Close the rear end of a camera housing that works in rain and is hosed down. It has to come off for service.

The housing is an aluminium tube, 110 mm outside, bored to 105.4 mm for the first 11 mm. Its end face is the datum. Inside, four pillars with M4 threads stand on a 62 mm square about the axis. They end 12 mm in from the datum and are anchored to the window ring at the front, which the same pull has to draw onto the tube. The seal is an O-ring of 103 mm bore and 1.5 mm cord.

Knocks of about 100 N come from behind when the robot is loaded into vans. Behind the housing there is free space. Each robot has two housings, and we build 100 robots a year.

The bored tube calls for a round plug, so the cap is turned from a 6061 slug. A spigot of 105.2 mm reaches 8 mm into the tube. Its groove, 2 mm wide and 103 mm at the bottom, leaves 1.2 mm for the 1.5 mm O-ring, which is thus squeezed by a fifth.

The spigot ends 4 mm before the pillars. The screws therefore pull cap and window ring onto the tube's two ends, and do not bottom on the pillars.

Four M4 × 20 screws pass through the 16 mm thick rim and enter the pillars by 4.5 mm. Their heads sit in counterbores 5.5 mm deep, so nothing stands out to be knocked.

The O-ring does not guard the four screw holes: water would get under bare heads and through the holes into the housing. A bonded seal for M4, 1 mm thick and at most 7.5 mm outside, therefore goes under each head. In counterbores of 4.5 mm it would leave the 4 mm heads standing out by 0.5 mm and the screws only 3.5 mm in the pillars; at 5.5 mm the heads lie 0.5 mm below the face.

Inside, a 72 mm recess leaves a 4 mm end wall and saves weight. The outer edge is bevelled, 8 mm wide and 5 mm deep, and sheds knocks better than a sharp rim.

It leaves only 3 mm of straight rim, too little for fingers to pull the cap out against the grip of its O-ring. Its rear face therefore has two blind M4 holes with 8 mm of thread, opposite each other on an 86 mm circle and midway between the screws. Two of the cap's own screws, turned into them, then serve as handles.

CAD program (build123d, mm):

```python
"""Pod cap. The tube's end face, the datum, lies at z = -105, and z points into the tube."""

import math
from build123d import *

CLEAR = {3: 3.4, 4: 4.5, 5: 5.5, 6: 6.6, 8: 9, 10: 11}
LEAD_IN = 0.5
SPIGOT_PLAY = 0.2
RING_CORD, RING_GROOVE = 1.5, 2  # the O-ring's cord, and the width of its groove
POD_D = 110
POD_BACK = -105
POD_END_T, POD_SPIGOT, POD_SEAT = 8, 8, 105.4
PILLAR_PITCH = 62
HIGH = (Align.CENTER, Align.CENTER, Align.MAX)
SIDES = (-1, 1)
UP = (0, 0, 1)
DOWN = (0, 0, -1)
AHEAD = (1, 0, 0)
LEFT = (0, 1, 0)


def at(point, z=UP, x=None):
    """A place at this point whose z and x point the given ways."""
    return Plane(point, x_dir=x or (LEFT if abs(z[0]) > 0.9 else AHEAD), z_dir=z).location


def corners(pitch, z=0, way=UP, centre=(0, 0)):
    return [at((centre[0] + a * pitch[0] / 2, centre[1] + b * pitch[1] / 2, z), way) for a in SIDES for b in SIDES]


def outline(points, plane=Plane.XY, radius=0):
    with BuildSketch(plane) as sketch:
        turn = sum(a[0] * b[1] - a[1] * b[0] for a, b in zip(points, [*points[1:], points[0]]))
        Polygon(*(points if turn > 0 else points[::-1]), align=None)
        if radius:
            fillet(sketch.vertices(), radius)
    return sketch.sketch


def lathe_points(steps):
    """(diameter, z) corners as (radius, z); a third number chamfers that corner."""
    plain, points = [Vector(s[0] / 2, s[1]) for s in steps], []
    for k, (corner, step) in enumerate(zip(plain, steps)):
        beside = (plain[k - 1], plain[(k + 1) % len(plain)])
        points += [corner + (other - corner).normalized() * step[2] for other in beside] if len(step) > 2 else [corner]
    return [(p.X, p.Y) for p in points]


def half_section(*steps):
    """The half section of a turned piece, to revolve about z."""
    return outline(lathe_points(steps), Plane.XZ)


def drill(d, depth, places):
    with Locations(*places):
        Cylinder(d / 2, depth, align=HIGH, mode=Mode.SUBTRACT)


POD_CAP_FACE = POD_BACK + POD_SPIGOT  # the pillars stop short of it, so the screws draw cap and bezel onto the tube
POD_RING_BORE = POD_SEAT - 1.6 * RING_CORD  # squeezed by a fifth


def pod_spigot(face, end):
    """From the tube's end face to the end of the spigot in it, with the O-ring's groove."""
    way, d = math.copysign(1, end - face), POD_SEAT - SPIGOT_PLAY
    near, far = face + 3 * way, face + (3 + RING_GROOVE) * way
    return [(POD_D, face), (d, face), (d, near), (POD_RING_BORE, near), (POD_RING_BORE, far), (d, far), (d, end, LEAD_IN)]


end = POD_BACK - POD_END_T
with BuildPart() as cap:
    revolve(half_section((0, end), (POD_D - 16, end), (POD_D, end + 5), *pod_spigot(POD_BACK, POD_CAP_FACE), (72, POD_CAP_FACE, LEAD_IN), (72, end + 4), (0, end + 4)), Axis.Z)
    screws = corners((PILLAR_PITCH, PILLAR_PITCH), end, DOWN)
    drill(CLEAR[4], POD_CAP_FACE - end, screws)
    drill(8, 5.5, screws)  # each head lies on a bonded seal, 1 thick
    pullers = [at((s * 43, 0, end), DOWN) for s in SIDES]
    drill(4, 8, pullers)  # M4: two of the screws, turned in here, pull the cap out
    drill(3.3, 10.1, pullers)  # the tapping drill runs on, but stays blind

result = cap.part
```
